When a toddler presses the robot's chest, this part wakes the voice. It slides along one axis; measure from the front face of the sound case, forward positive.

It runs in a round sleeve, 30.6 mm bore narrowing slightly to the front, whose inner rim is at 39.5 and outer rim at 49. Behind the case's face, through a 3.8 mm hole with a countersink 4.8 mm wide, is a rubber key: its top is at -2.5, it closes after 1 mm and must not be pushed more than 1.7. A coil spring, 9.4 mm outside and 8.2 inside, stands on the face and must be 25.45 long at rest, where it pushes with about 2 N.

Fists will hit it, so the key and its board may never take the blow. It must not come out under a 70 N pull. Keep within 4 mm of the outer rim. We need 40,000 a year.

Three lengths settle this part: where the spring sits, where the key is touched and where the stroke ends. One PP moulding sets them all on a stem of two crossed blades, 0.75 mm at the free end.

- The spring's seat is 25.45 mm in front of the case.
- The tip stops 0.2 mm short of the key. The key closes after 1.2 mm of stroke.
- A shoulder lands on the case at 1.8 mm, so the key is pushed 1.6 mm at most and the case takes the blow.

The cap is 30 mm across and leaves about 0.3 mm all round in the sleeve. A 33 mm flange behind the sleeve's rim overlaps it by 1.2 mm and keeps the button in. The mould parts and gates at that flange, where neither mark shows. Four curved ridges, 0.9 mm high, give small fingers something to feel.

The model, in CadQuery:

```python
"""Chest button. Along y, about its own axis: a cap with four ridges, and a stem that carries the spring, presses the rubber key and lands on the sound case. The cap faces -y, and the case's front face is at y = 2.5."""

import math
import cadquery as cq

WALL = 1.5  # of all shells
RIB_DRAFT = 0.55
RIB = 0.75  # at its free edge
PLUNGER_WALL = 1.5
PLUNGER_RIBS = (311.2, 303.2)
SHELF_Z = 277
STEM_W = 7.4
SPRING_L = PLUNGER_RIBS[-1] - PLUNGER_WALL / 2 - SHELF_Z
BUTTON_D = 30
BUTTON_Y = -48.5
RIDGE_R, RIDGE_W, RIDGE_ARC, RIDGE_H = 10.3, 3.4, 48, 0.9
SLEEVE_Y, BUTTON_TRAVEL, KEY_GAP = -37, 1.8, 0.2  # the sound case ends the stroke
UNIT_Y = 2.5
BOARD_Y = 10


def polar(radius, angle):
    return radius * math.cos(math.radians(angle)), radius * math.sin(math.radians(angle))


KEY_H = 5

r, flange = BUTTON_D / 2, SLEEVE_Y + WALL
seat, stop, tip, cap = UNIT_Y - SPRING_L, UNIT_Y - BUTTON_TRAVEL, BOARD_Y - KEY_H - KEY_GAP, BUTTON_Y + 2.4

button = (
    cq.Workplane("XY")
    .polyline([(0, BUTTON_Y), (r - 0.15, BUTTON_Y), (r, SLEEVE_Y), (r + 1.5, SLEEVE_Y), (r + 1.5, flange), (r - WALL + 0.15, flange),
               (r - WALL - 0.1, cap), (0, cap)])
    .close()
    .revolve(360, (0, 0), (0, 1))
    .edges(cq.selectors.NearestToPointSelector((0, cap, 0))).fillet(0.5)
    .edges("<Y").fillet(1.2)
)

inner, outer, half = RIDGE_R - RIDGE_W / 2, RIDGE_R + RIDGE_W / 2, RIDGE_ARC / 2
ridge = (
    cq.Workplane("XZ", origin=(0, BUTTON_Y, 0))
    .moveTo(*polar(outer, -half))
    .threePointArc((outer, 0), polar(outer, half))
    .tangentArcPoint(polar(inner, half), relative=False)
    .threePointArc((inner, 0), polar(inner, -half))
    .tangentArcPoint(polar(outer, -half), relative=False)
    .close()
    .extrude(RIDGE_H)
    .faces("<Y").edges().fillet(RIDGE_H - 0.1)
)
for middle in range(45, 360, 90):
    button = button.union(ridge.rotate((0, 0, 0), (0, 1, 0), middle))

side = [(6.5, BUTTON_Y + 1), (5.5, seat), (STEM_W / 2 + 0.3, seat), (STEM_W / 2 + 0.05, stop), (1.6, stop), (1.45, tip)]
steps = (
    cq.Workplane("XY")
    .polyline(side + [(-x, y) for x, y in reversed(side)])
    .close()
    .extrude(2, both=True)
    .edges("|Z and >Y").fillet(0.4)
)
blade_l = tip + 0.1 - BUTTON_Y
widening = 2 * blade_l * math.tan(math.radians(RIB_DRAFT))
blade = (
    cq.Workplane("XZ", origin=(0, tip + 0.1, 0))
    .rect(16, RIB)
    .workplane(offset=blade_l)
    .rect(16 + widening, RIB + widening)
    .loft(ruled=True)
    .intersect(steps)
)
button = button.union(blade).union(blade.rotate((0, 0, 0), (0, 1, 0), 90))

result = button
```
